Front half of a tilting camera head, 200,000 a year. It hangs under a drone's nose, takes knocks in a nose-first landing, and is turned by a fingertip from level to straight down.

The tilt axis is the x axis and the lens looks toward -y. A rear half joins yours at y 0. The floor is 14.2 mm below the axis, and no corner may touch it at any angle. The fork's cheeks stand at x ±12.3. Behind them are bearings of 5.15 mm bore, with a friction ring of 5 mm bore at x ±14; the trunnions may run to x ±15.8.

The camera module has a block of 8 x 8 x 2.6 mm, then a barrel of 6.2 mm diameter and 2.2 mm length, then a lens of 5 mm and 1.6 mm. Its 0.9 mm cable should leave through the trunnion at -x, so that it only twists.

The joint runs through the tilt axis, so each half carries half of both trunnions and leaves its mould straight. I use ABS with 1 mm walls.

The head is 23.4 mm wide, which leaves 0.6 mm to each cheek, and 16.4 mm high. Its face lies 9.6 mm ahead of the axis. With its rounded edges the lower front corner swings at about 11.8 mm, so it passes 2.4 mm above the floor.

The trunnions are 5 mm outside; the one at -x has a 3 mm bore for the cable, the other is solid. Shoulders of 7 mm beside the head keep it centred in the fork.

The lens sits at x -4.2, which leaves room on the other side for one screw boss at x 5.6. The module drops from behind into a pocket 8.1 mm square, and its barrel into a 6.5 mm hole. A raised pad surrounds the 5.2 mm lens opening. The lens tip lies 10.3 mm ahead of the axis; a pad only 0.6 mm proud of the face would leave it 0.1 mm out in front, to be scratched and to take the knock of a nose-first landing. So the pad stands 1 mm proud, 10.6 mm ahead of the axis. The lens lies 0.3 mm behind the pad's rim, which takes the knock on flat ground; a small stone can still reach the lens. The rim swings at 11.7 mm, still within the corner's 11.8 mm.

CAD program (build123d, mm):

```python
"""Camera front."""

import math
from build123d import *

WALL = 0.9  # from the head's face back to the front of the module's barrel
CAMERA_WALL = 1
DRAFT = 1
RIB_DRAFT = 0.6
SMALL_PILOT = 1.1
SMALL_BOSS = 3.2
RIB = 1.1  # wall round the module's pocket
HEAD_W = 23.4
HEAD_H = 16.4
HEAD_R = 4.6
HEAD_FRONT = 9.6
LENS_X, LENS_D, LENS_PAD = -4.2, 5.2, (9.6, 10.6)
FORK_X = (12.3, 20.4)
PIVOT_TUBE, PIVOT_BORE, PIVOT_END, FINGER_END = 5, 3, 15.7, 17.9
HEAD_SCREW_X = 5.6
SENSOR = (8, 2.6)  # camera module: side and thickness of its sensor block
OPTIC = ((6.2, 2.2), (5, 1.6))  # and its two lens barrels


def tan(degrees):
    return math.tan(math.radians(degrees))


def outline(corners):
    """A closed wire through corners (x, y) or (x, y, radius)."""
    spots = [Vector(c[0], c[1]) for c in corners]
    ends, edges = [], []
    for k, corner in enumerate(corners):
        at, radius = spots[k], corner[2] if len(corner) > 2 else 0
        back, on = (spots[k - 1] - at).normalized(), (spots[(k + 1) % len(spots)] - at).normalized()
        half = math.acos(max(-1, min(1, back.dot(on)))) / 2
        reach = radius / math.tan(half)
        ends.append((at + back * reach, at + (back + on).normalized() * (radius / math.sin(half) - radius) if radius else None,
                     at + on * reach))
    for k, (start, middle, end) in enumerate(ends):
        if (start - ends[k - 1][2]).length > 1e-6:
            edges.append(Edge.make_line(ends[k - 1][2], start))
        if middle is not None:
            edges.append(Edge.make_three_point_arc(start, middle, end))
    return Wire(edges)


def rect(x0, x1, y0, y1, radius=0):
    return [(x0, y0, radius), (x1, y0, radius), (x1, y1, radius), (x0, y1, radius)]


def pad(width, length, radius=0, x=0, y=0):
    return rect(x - width / 2, x + width / 2, y - length / 2, y + length / 2, radius)


def prism(shape, z0, z1, draft=DRAFT, inset=0):
    """An outline, true at z0 and moved in by inset, drawn to z1; it narrows on the way by its draft."""
    wire = shape if isinstance(shape, Wire) else outline(shape)
    if inset:
        wire = wire.offset_2d(-inset, kind=Kind.INTERSECTION)
    way = Vector(0, 0, z1 - z0)
    solid = Solid.extrude(Face(wire).translate((0, 0, z0)), way)
    if draft:
        sides = [f for f in solid.faces() if abs(f.normal_at().Z) < 0.5]
        solid = solid.draft(sides, Plane((0, 0, z0), z_dir=way.normalized()), draft)
    return solid


def peg(x, y, z0, z1, d, draft=DRAFT, tip=None):
    """A round boss or hole of diameter d at z0, drawn to z1."""
    tip = d - 2 * abs(z1 - z0) * tan(draft) if tip is None else tip
    at = Plane((x, y, z0), z_dir=(0, 0, z1 - z0))
    return Solid.make_cylinder(d / 2, abs(z1 - z0), at) if tip == d else Solid.make_cone(d / 2, tip / 2, abs(z1 - z0), at)


def along(profile, y0, y1, draft=0, inset=0):
    """A front profile (x, z), true at y0 and drawn to y1."""
    return Plane.XZ * prism(profile, -y0, -y1, draft, inset)


def rod(y, z, x0, x1, d):
    return Plane.YZ * peg(y, z, x0, x1, d, 0)


def pair(*solids):
    """Features of the left side with their images on the right."""
    return [*solids, *(s.mirror(Plane.YZ) for s in solids)]


def box(x0, x1, y0, y1, z0, z1):
    return prism(rect(x0, x1, y0, y1), z0, z1, 0)


def softened(solid, side, radius):
    """The solid with the edges of its top (1) or bottom (-1) rounded."""
    return solid.fillet(radius, solid.faces().sort_by(Axis.Z)[-1 if side > 0 else 0].edges())


def head_shell(depth, wall=0):
    """One half of the camera head, from its joint face to depth along y; or what lies a wall inside it."""
    body = prism(pad(HEAD_W - 2 * wall, HEAD_H - 2 * wall, HEAD_R - wall), 0, abs(depth) - wall, 3)
    return softened(body, 1, (1.3 if depth < 0 else 2.4) - wall).rotate(Axis.X, 90 if depth < 0 else -90)


def stud(x, z, y0, y1, d, draft=DRAFT):
    return Plane.XZ * peg(x, z, -y0, -y1, d, draft)


def trunnions(way):
    """The halves of both trunnions that lie on one side of the head's joint, still unbored; the rear half (way 1) adds a finger at +x."""
    tubes = pair(rod(0, 0, HEAD_W / 2 - 0.6, PIVOT_END, PIVOT_TUBE), rod(0, 0, HEAD_W / 2 - 0.6, FORK_X[0] - 0.1, PIVOT_TUBE + 2))
    if way > 0:
        tubes.append(rod(0, 0, PIVOT_END, FINGER_END, PIVOT_TUBE))  # on the rear half only: it meets a stop in the fork
    return [t & box(-30, 30, *sorted((0, 9 * way)), -9, 9) for t in tubes]


inside, side = WALL - HEAD_FRONT, SENSOR[0] + 0.1
with BuildPart() as front:
    add([head_shell(-HEAD_FRONT), *trunnions(-1)])
    add(along(pad(HEAD_W - 4.4, HEAD_H - 4.4, HEAD_R - 2.2), -HEAD_FRONT, 0.25 - HEAD_FRONT, 20), mode=Mode.SUBTRACT)
    add(along(pad(*LENS_PAD, 3, LENS_X), 0.25 - HEAD_FRONT, -HEAD_FRONT - 1, 20))  # its rim stands 0.3 ahead of the lens
    add([head_shell(-HEAD_FRONT, CAMERA_WALL) & box(-20, 20, inside + 0.35, 0, -20, 20), rod(0, 0, -20, 0, PIVOT_BORE)],
        mode=Mode.SUBTRACT)
    # The module's pocket and the screw boss
    add(along(pad(side, side, 0, LENS_X), inside + 4.4, inside + 0.1, -DRAFT, -RIB))
    add([along(pad(side, side, 0, LENS_X), inside + OPTIC[0][1], 0, -DRAFT), stud(LENS_X, 0, inside - 0.1, 0, OPTIC[0][0] + 0.3, 0)],
        mode=Mode.SUBTRACT)
    add(stud(HEAD_SCREW_X, 0, 0, inside, SMALL_BOSS, -RIB_DRAFT))
    add([stud(HEAD_SCREW_X, 0, 0, -4, SMALL_PILOT, 0), stud(LENS_X, 0, 0, -HEAD_FRONT - 2, LENS_D, 0)], mode=Mode.SUBTRACT)

result = front.part
```
